Design the rail that holds one side of a slung fabric seat on a folding chair. The datum is the middle of its underside. Two legs, each 31 × 20 mm and sloping at 47° to the floor, meet that underside 158.6 mm to either side, with tenons 22 × 16 × 19 mm square to it. A 3 mm radius joins each tenon's two 16 mm wide faces to the leg's shoulders.

The rail's top must be level and 24.8 mm above the datum. An arm's base rail rests on it, from 5 to 46 mm outboard. Two hinges are screwed to the outer face, centred 72 mm either side of the middle, each with three 4 × 25 mm screws at 25 mm pitch, 14.8 mm up from the underside. The seat is 0.8 mm cloth, 406 mm deep, with a 5 mm rod sewn into its edge. It must come out without tools once the arm is swung away. The cloth pulls 540 N down and about 1,480 N inward. 20,000 are needed yearly.

The cloth needs a grip that is strong across the rail and open along it, so I cut a keyhole slot from end to end. The wrapped rod is 5 + 2 × 0.8 = 6.6 mm across. It slides in an 8 mm bore and can't pass the 4 mm throat. The slot opens under the arm's base rail, which presses on the seat's bound edges there. The throat's lips are rounded to 1 mm, and the inner edge, where the seat bends down, to 6 mm.

The section has four sides: one across the legs, two along them and a level top. It is the same over all 416 mm, so it can be run as an oak moulding and sawn to length. The mortises are routed 19.5 mm deep, with corners relieved for square tenons and a chamfer at the mouth. At the tenons' 16 mm wide faces it is 3 mm, to clear their 3 mm root radius. A 2 mm chamfer doesn't: 2 mm down, the tenon is 22.24 mm wide in a 22 mm mortise, which can hold the shoulders 0.45 mm open. At the other two faces it is 2 mm, so the mouth is 28 × 20 mm and the leg covers it. Hinge pilots are 3 mm. The lip outside the slot is loaded across the grain, so it needs clear wood.

The part in CadQuery (millimetres):

```python
"""Right seat rail. The origin is the middle of its underside; X runs up the legs, at 47 degrees to the floor, Y across them and Z along the rail."""

from math import cos, radians, sin, sqrt, tan
import cadquery as cq

PIVOT_Z, SLOPE, SPLAY = 300, 47, 5  # the legs' angle to the floor, and their spread to front and rear
CROSS_Y = 175  # middle of each cross
LEG_T = 20
SHOULDER, RAIL_MID = 377, 11
TENON_W = 22
TENON_T = 16
MORTISE_DEEP = 19.5
CUTTER_R = 3
MORTISE_LEAD = 3  # clears the 3 mm radius at the tenon's root
FIT = 0.1  # glue line
WASHER_T = 1.6
RAIL_L, RAIL_W, RAIL_TOP, RAIL_NOSE_R, RAIL_EDGE_R = 416, 32, 608, 2, 6  # the seat bends over RAIL_EDGE_R
SLOT_X, BORE_D, BORE_Z, THROAT, SLOT_LIP = 269.5, 8, 600, 4, 1
BORE_FLOOR = 3.2  # the keyhole has a small flat floor
SEAT_W = 508
BASE_W = 41
HINGE_Y = 72
HINGE_K = 8
HINGE_LONG, HINGE_PITCH = (46, 37), 25  # the fixed leaf: width, line of screws
SCREW_L = 25
PILOT_D = 3
LINK_T = 3
ROCK = 0.4
STANDOFF, KNEE_PLAY = 3, 0.05  # the legs cross in pairs, with a folding brace's flat links between them: their distance from the inner leg, and the end play at their joint
GAP = STANDOFF + 2 * (ROCK + LINK_T + WASHER_T) + KNEE_PLAY  # between the legs of a cross


def sind(a):
    return sin(radians(a))


def cosd(a):
    return cos(radians(a))


def tand(a):
    return tan(radians(a))


HALF = CROSS_Y + (LEG_T + GAP) / 2 / cosd(SPLAY)  # the outer legs at the pivot, from the chair's middle
PIN_X = SEAT_W / 2 + BASE_W + HINGE_K / 2  # the hinge pin stands half a knuckle off both rails
PIN_Z = PIVOT_Z + (PIN_X * sind(SLOPE) + RAIL_MID - RAIL_W / 2 - HINGE_K / 2) / cosd(SLOPE)


def to_rail(x, z):
    """A point of the chair, seen from the front, in the rail's section."""
    z -= PIVOT_Z
    return x * cosd(SLOPE) + z * sind(SLOPE) - SHOULDER, z * cosd(SLOPE) - x * sind(SLOPE) - RAIL_MID


def leg_mid(x):
    """How far a leg's middle stands from the chair's middle, x up the frame."""
    return HALF - x * tand(SPLAY)


def rail_body():
    """A seat rail: two faces lie along the legs, one across them, and the top is level."""
    rise = RAIL_TOP - (PIVOT_Z + SHOULDER * sind(SLOPE) + RAIL_MID * cosd(SLOPE))
    nose, edge = [((rise - y * cosd(SLOPE)) / sind(SLOPE), y) for y in (-RAIL_W / 2, RAIL_W / 2)]
    return (
        cq.Workplane("XY")
        .polyline([(0, -RAIL_W / 2), nose, edge, (0, RAIL_W / 2)])
        .close()
        .extrude(RAIL_L / 2, both=True)
        .edges(cq.selectors.NearestToPointSelector((*nose, 0)))
        .fillet(RAIL_NOSE_R)
        .edges(cq.selectors.NearestToPointSelector((*edge, 0)))
        .fillet(RAIL_EDGE_R)
    )


# the keyhole's bore in the rail, Y up
SLOT = cq.Plane(origin=(*to_rail(SLOT_X, BORE_Z), 0), xDir=(cosd(SLOPE), -sind(SLOPE), 0), normal=(0, 0, 1))


def keyhole():
    """A round bore that narrows at 45 degrees into the throat."""
    r = BORE_D / 2
    floor = sqrt(r**2 - BORE_FLOOR**2)
    flank = r * cosd(45)
    neck = r * sqrt(2) - THROAT / 2
    return (
        cq.Workplane(SLOT)
        .moveTo(-floor, -BORE_FLOOR)
        .lineTo(floor, -BORE_FLOOR)
        .threePointArc((r, 0), (flank, flank))
        .lineTo(THROAT / 2, neck)
        .lineTo(THROAT / 2, 2 * BORE_D)
        .lineTo(-THROAT / 2, 2 * BORE_D)
        .lineTo(-THROAT / 2, neck)
        .lineTo(-flank, flank)
        .threePointArc((-r, 0), (-floor, -BORE_FLOOR))
        .close()
        .extrude(RAIL_L / 2, both=True)
    )


def mortise_corners(x, y):
    """Centres of the cutter where it clears the corners for a square tenon."""
    back = CUTTER_R * cosd(45) - FIT
    return [(i * (x / 2 - back), j * (y / 2 - back)) for i, j in ((1, -1), (1, 1), (-1, 1), (-1, -1))]


def mortise(z):
    return (
        cq.Workplane("YZ", origin=(0, 0, z))
        .rect(TENON_W, TENON_T)
        .extrude(MORTISE_DEEP)
        .pushPoints(mortise_corners(TENON_W, TENON_T))
        .circle(CUTTER_R)
        .extrude(MORTISE_DEEP)
    )


def mortise_lead(z):
    mouth = (
        cq.Sketch()
        .rect(TENON_W + 2 * MORTISE_LEAD, LEG_T)  # no wider than the leg, which covers it
        .vertices()
        .fillet(MORTISE_LEAD + 0.5)
    )
    return cq.Workplane("YZ", origin=(0, 0, z)).placeSketch(mouth).extrude(MORTISE_LEAD, taper=45)


def rail_holes():
    """Pilot holes for the screws of the hinges' fixed leaves."""
    x = to_rail(PIN_X, PIN_Z)[0] - HINGE_LONG[1]
    return (
        cq.Workplane("XZ", origin=(x, -RAIL_W / 2, 0))
        .pushPoints([(0, y + dy) for y in (-HINGE_Y, HINGE_Y) for dy in (-HINGE_PITCH, 0, HINGE_PITCH)])
        .circle(PILOT_D / 2)
        .extrude(-SCREW_L)
    )


rail = rail_body().cut(keyhole())

lips = [SLOT.toWorldCoords((side * THROAT / 2, RAIL_TOP - BORE_Z, 0)).toTuple() for side in (1, -1)]
rail = rail.edges(
    cq.selectors.NearestToPointSelector(lips[0]) + cq.selectors.NearestToPointSelector(lips[1])
).fillet(SLOT_LIP)

for z in (leg_mid(SHOULDER), -leg_mid(SHOULDER)):  # mortises
    rail = rail.cut(mortise(z)).cut(mortise_lead(z))

rail = rail.cut(rail_holes())

result = rail
```
